A small camera has to look up at the fingers from under the wrist of a measuring glove. This arm holds it.

Datum: the first of two 2 mm dowels in the underside of the glove's back housing; x toward the little finger, y to the back, z to the fingers.

- Housing: second dowel at x 16; holes for 2 mm screws at x 4.9 and 11.4; a cable hole of 4.6 mm at x 21.4; all at y 0.
- Camera: 8.5 mm square, 7 mm high, front at z -15.2, a 4.8 mm lens on the axis x -7.6, y -69. A cap closes it from below, up to z -21.2 and x 1, with 1.2 mm screws at (-5.7, 0) and (5.8, 3.7) from the lens axis.
- Its 1.6 mm lead, with a plug of 2.4 x 1.4 x 6 mm, must run protected to the housing.
- Wrist and strap, about 73 x 50 mm and centred at x -8.8, y -29, stay clear. They are turned by 15°, with the little finger's end toward the palm, and lean 7° toward the little finger as they rise. That size counts 4 mm of strap all round; on the palm and the little finger's side it is a single layer of 2 mm. The strap lies from z -35 to -14, and a tongue over its back reaches z -10. It is drawn on a wrist of 171 mm round, and fits up to 191 mm. The thumb needs its own side free.
- Load: a 20 N knock on the lens, toward -z.
- 300 a year.

A hook round the little-finger side keeps clear of the thumb, and of the strap by almost 7 mm on a wrist of 171 mm. A wrist of 191 mm is 20 / (2π) = 3.2 mm bigger in radius, and as its back lies against the housing, its middle moves as far toward the palm. Halfway between the little finger's side and the palm, where 7 mm are free, the strap thus comes out by 3.2 + 3.2 x sin 45° = 5.5 mm, which leaves 1.5 mm. A hook 5 mm closer would clear the smaller wrist only, and stand in the bigger one's way by some 3.5 mm. The hook curves in three directions with a duct inside, which a mould could hardly release, so it is sintered in PA12. It lies flat in the powder, and the layers run along the hook.

The section is round, 8.6 mm, with a 4.6 mm duct that passes the plug through the bends. Near the foot the knock acts 74 mm away: 20 x 74 = 1,480 N mm on a section modulus of 57 mm³, or at most 26 MPa. Sintered PA12 bears some 45.

The hook flares to 13 x 9.6 mm where it runs into the head. The camera's pocket has 0.25 mm of play all round and opens downward, with a slot for the lead.

The foot is 33.5 x 9.5 mm. Dowels place it and two screws hold it. The knock tips it about its rear edge, 4 mm from the screws: 20 x 73 / 4 / 2 = 180 N on each, which is to be tested.

The part in CadQuery (millimetres):

```python
"""Camera arm. Hooks round the wrist, and holds the camera under the palm.
The origin is the glove's own: the brief's datum lies at (10.6, 29, 48), and the axes run the same way."""

import math
import cadquery as cq

MICRO_PILOT = 0.95
DRILL_OUT = 0.05  # holes that must be true are sintered so much smaller, and drilled out
CLEAR = {1.6: 1.8, 2: 2.2}
SEAT = {2: 4.2}
DOWEL = (2, 6)
CASE = (-16, 44, 48, 106)  # x from, x to, z from, z to
LENS_AT = (3, -40)
LENS_D = 4.8
CAMERA_W, CAMERA_H, CAMERA_Z, CAMERA_R, CAMERA_PLAY = 8.5, 7.0, 25.8, 1.5, 0.25
CAP_TOP = 26.8
CAP_END = 8.6
CAP_SCREWS = [(-5.7, 0), (5.8, 3.7)]
LEAD_SLOT = (2, 2.6)
CAMERA_HEAD = [(24.4, 5.8, 5.6), (25.2, 7, 6.4), (27, 7.6, 6.9), (30, 7.5, 6.9), (33, 7, 6.4), (34.2, 6.2, 5.7)]  # z, half length, half width
HOOK = [(5, -40, 29.2), (16, -39, 27.8), (32, -32, 28), (47, -13, 31), (49, 6, 36.5), (46, 20, 41.5), (36, 28, 43.5)]  # bows out beside the strap, clear of it on a wrist of 191 mm round
HOOK_D, HOOK_FLARE, DUCT_D = 8.6, (13, 9.6), 4.6
HOOK_FOOT = (7.5, 41, 23.5, 33, 38.6)  # x from, x to, y from, y to, underside
HOOK_SCREWS, HOOK_PINS, HOOK_SCREW_Y, HOOK_GRIP, HOOK_EXIT = (15.5, 22), (10.6, 26.6), 29, 2.5, 32


def duct(at, way, d, depth):
    """A hole up (way 1) or down (way -1) from a point, that ends in the drill's point."""
    profile = [(0, 0), (d / 2, 0), (d / 2, way * depth), (0, way * (depth + 0.3 * d))]
    return cq.Workplane("XZ", origin=at).polyline(profile).close().revolve()


def pipe(points, d):
    path = cq.Workplane("XY").spline(points)
    start = cq.Plane(path.val().positionAt(0), normal=path.val().tangentAt(0))
    return cq.Workplane(start).circle(d / 2).sweep(path, transition="transformed")


def even(rows, count):
    """Rows at even steps, on curves that pass through the given ones and never overshoot them."""
    steps = [math.hypot(b[0] - a[0], max(abs(v - u) for u, v in zip(a[1:], b[1:]))) for a, b in zip(rows, rows[1:])]
    rates = [[(v - u) / h for u, v in zip(a, b)] for a, b, h in zip(rows, rows[1:], steps)]
    slopes = [rates[0], *([2 * p * q / (p + q) if p * q > 0 else 0 for p, q in zip(a, b)] for a, b in zip(rates, rates[1:])), rates[-1]]
    run, out = [0], []
    for h in steps:
        run.append(run[-1] + h)
    for i in range(count):
        s = i * run[-1] / (count - 1)
        k = max(j for j in range(len(steps)) if run[j] <= s)
        t, h = (s - run[k]) / steps[k], steps[k]
        out.append([(1 + 2 * t) * (1 - t) ** 2 * a + t * (1 - t) ** 2 * h * p + t * t * (3 - 2 * t) * b + t * t * (t - 1) * h * q for a, b, p, q in zip(rows[k], rows[k + 1], slopes[k], slopes[k + 1])])
    return out


def oval(z, a, b, full=3, points=24):
    """A closed section about the lens. full: 2 is an ellipse and 3 is fuller."""
    ring = []
    for k in range(points):
        angle = math.radians(90 + 360 * k / points)
        c, s = math.cos(angle), math.sin(angle)
        r = (abs(c) ** full + abs(s) ** full) ** (-1 / full)
        ring.append(cq.Vector(LENS_AT[0] + a * r * c, LENS_AT[1] + b * r * s, z))
    return cq.Wire.assembleEdges([cq.Edge.makeSpline(ring, periodic=True, parameters=list(range(points + 1)))])


def camera_form():
    """The hook, flared into the head."""
    path = cq.Workplane("XY").spline(HOOK).val()
    sections = []
    for k in range(17):
        along = path.tangentAt(k / 16)
        flare = max(0, 1 - k / 3.4) ** 1.3
        radii = [(HOOK_D + (d - HOOK_D) * (0.05 + 0.95 * flare)) / 2 for d in HOOK_FLARE]
        sections.append(cq.Wire.makeEllipse(*radii, path.positionAt(k / 16), along, along.cross(cq.Vector(0, 0, 1))))
    hook = cq.Solid.makeLoft(sections)
    head = cq.Solid.makeLoft([oval(*row) for row in even(CAMERA_HEAD, 9)])
    return cq.Workplane(obj=hook).union(cq.Workplane(obj=head))


HOOK_DUCT = [(LENS_AT[0] + 2, *HOOK[0][1:]), *HOOK[1:-1], (37, 27, 43.4), (HOOK_EXIT + 0.6, HOOK_SCREW_Y - 0.2, 46), (HOOK_EXIT, HOOK_SCREW_Y, CASE[2] + 1)]
ARM_PILOTS = [  # drilled to size after sintering
    *[((x, HOOK_SCREW_Y, CASE[2]), -1, DOWEL[0], DOWEL[1] / 2 + 0.3) for x in HOOK_PINS],
    *[((LENS_AT[0] + x, LENS_AT[1] + y, CAP_TOP), 1, MICRO_PILOT, 3.8) for x, y in CAP_SCREWS],
]

x, y = LENS_AT
x0, x1, y0, y1, underside = HOOK_FOOT
foot = (
    cq.Workplane("XY")
    .box(x1 - x0, y1 - y0, CASE[2] - underside, centered=False)
    .edges("|Z")
    .fillet(3)
    .translate((x0, y0, underside))
)
camera = (
    cq.Workplane("XY", origin=(x, y, 20))
    .rect(CAMERA_W + 2 * CAMERA_PLAY, CAMERA_W + 2 * CAMERA_PLAY)
    .extrude(CAMERA_Z + CAMERA_H - 20)
    .edges("|Z")
    .fillet(CAMERA_R + CAMERA_PLAY)
)
lead = (
    cq.Workplane("XY")
    .box(CAMERA_W / 2 + LEAD_SLOT[1], LEAD_SLOT[0], HOOK[0][2] - 20, centered=False)
    .translate((x, y - LEAD_SLOT[0] / 2, 20))
)
under_head = (
    cq.Workplane("XY")
    .box(10 + CAP_END + CAMERA_PLAY, 20, CAP_TOP - 20, centered=False)
    .translate((x - 10, y - 10, 20))
)
lens = cq.Workplane("XY", origin=(x, y, CAMERA_HEAD[-1][0])).circle(LENS_D / 2 + CAMERA_PLAY).extrude(-2)

result = (
    camera_form()
    .union(foot)
    .cut(pipe(HOOK_DUCT, DUCT_D))
    .cut(camera)
    .cut(lead)
    .cut(under_head)
    .cut(lens)
)

# clearance holes with their counterbores
screws = cq.Workplane("XY", origin=(0, HOOK_SCREW_Y, CASE[2] - HOOK_GRIP)).pushPoints([(sx, 0) for sx in HOOK_SCREWS])
result = result.cut(screws.circle(CLEAR[2] / 2).extrude(HOOK_GRIP))
screws = cq.Workplane("XY", origin=(0, HOOK_SCREW_Y, CASE[2] - HOOK_GRIP)).pushPoints([(sx, 0) for sx in HOOK_SCREWS])
result = result.cut(screws.circle(SEAT[2] / 2).extrude(-10))

for at, way, d, depth in ARM_PILOTS:
    result = result.cut(duct(at, way, d - DRILL_OUT, depth))
```
